- What it does: takes the ground at the nose of a small quadcopter, beside the camera.
- Datum: where the lens axis meets the camera case's front. y runs rearward, z toward the ground.
- It is fixed to a flat printed roof at z = 11, 19 mm wide, from y = −1.3 to 10.5, and 1 mm thick. Behind it a wall 14.6 mm wide ends flush with it, from y = 10.5 to 11.7.
- The roof has a 2.5 mm hole at (−5.5, 5.1) and a slot 3.5 mm long across and 2.5 mm wide at (5.5, 5.1).
- The lens is 10.6 mm across, sticks out to y = −8 and sees 60 degrees to each side of its axis.
- A hard landing brings 6 N, usually on the rear edge but possibly on any front corner.
- Clubs make their own spares; we need 40 a year.

A flat plate does this job, and it prints in ABS filament with its outer face on the bed and two pegs upward, without supports.

It is 21.4 mm wide, 23.5 mm long and 2 mm thick. The rear edge lies at y = 11.3, over the wall behind the roof, so the usual landing goes straight into it. In front, two horns reach y = −12.2, which is 4.2 mm beyond the lens. Seen from the middle of the lens front they lie at least atan(11 / 4.2) = 69 degrees off the axis. The lens sees from a little deeper, so the picture's corners are to be checked.

A rounded notch 8.5 mm deep parts the horns. With 6 N on one tip, the section 7.2 mm back is about 7.2 × 2 mm and sees 43 N mm / 4.8 mm³ = 9 MPa.

The 2.2 mm pegs are 0.8 mm long, so they don't reach through the roof and the plate can be glued down flat.

CAD program (build123d, mm):

```python
"""Hood. x and y run from the brief's datum; z = 0 is the face on the roof, the brief's z = 11. Turn it over to print."""

from build123d import *

DOWN = (Align.CENTER, Align.CENTER, Align.MAX)
LEAD_IN = 0.3
CASE_DEEP = 10.2
HOOD_T = 2
PEG_D, PEG_L, PEG_PITCH = 2.2, 0.8, 11  # locate it on the roof
HOOD_W, HOOD_L, HOOD_BACK = 21.4, 23.5, 11.3
HOOD_STRAIGHT, HORN_X, HORN_W = 10, 7, 2.6
NOTCH_DEEP, HORN_R, HOOD_R = 8.5, 1, 0.8

shoulder, tip = HOOD_BACK - HOOD_STRAIGHT, HOOD_BACK - HOOD_L
with BuildPart() as hood:
    with BuildSketch() as plan:
        with BuildLine():
            Polyline((0, HOOD_BACK), (HOOD_W / 2, HOOD_BACK), (HOOD_W / 2, shoulder))
            TangentArc((HOOD_W / 2, shoulder), (HORN_X + HORN_W / 2, tip), tangent=(0, -1))
            Line((HORN_X + HORN_W / 2, tip), (HORN_X - HORN_W / 2, tip))
            EllipticalCenterArc((0, tip), HORN_X - HORN_W / 2, NOTCH_DEEP, 0, arc_size=90)
            mirror(about=Plane.YZ)
        make_face()
        fillet(plan.vertices().group_by(Axis.Y)[0], HORN_R)
        fillet(plan.vertices().group_by(Axis.Y)[-1].filter_by(lambda v: abs(v.X) > HORN_X), HOOD_R)
    extrude(amount=HOOD_T)
    with Locations((-PEG_PITCH / 2, CASE_DEEP / 2, 0), (PEG_PITCH / 2, CASE_DEEP / 2, 0)):
        Cylinder(PEG_D / 2, PEG_L, align=DOWN)
    chamfer(hood.edges().group_by(Axis.Z)[0], LEAD_IN)

result = hood.part
```
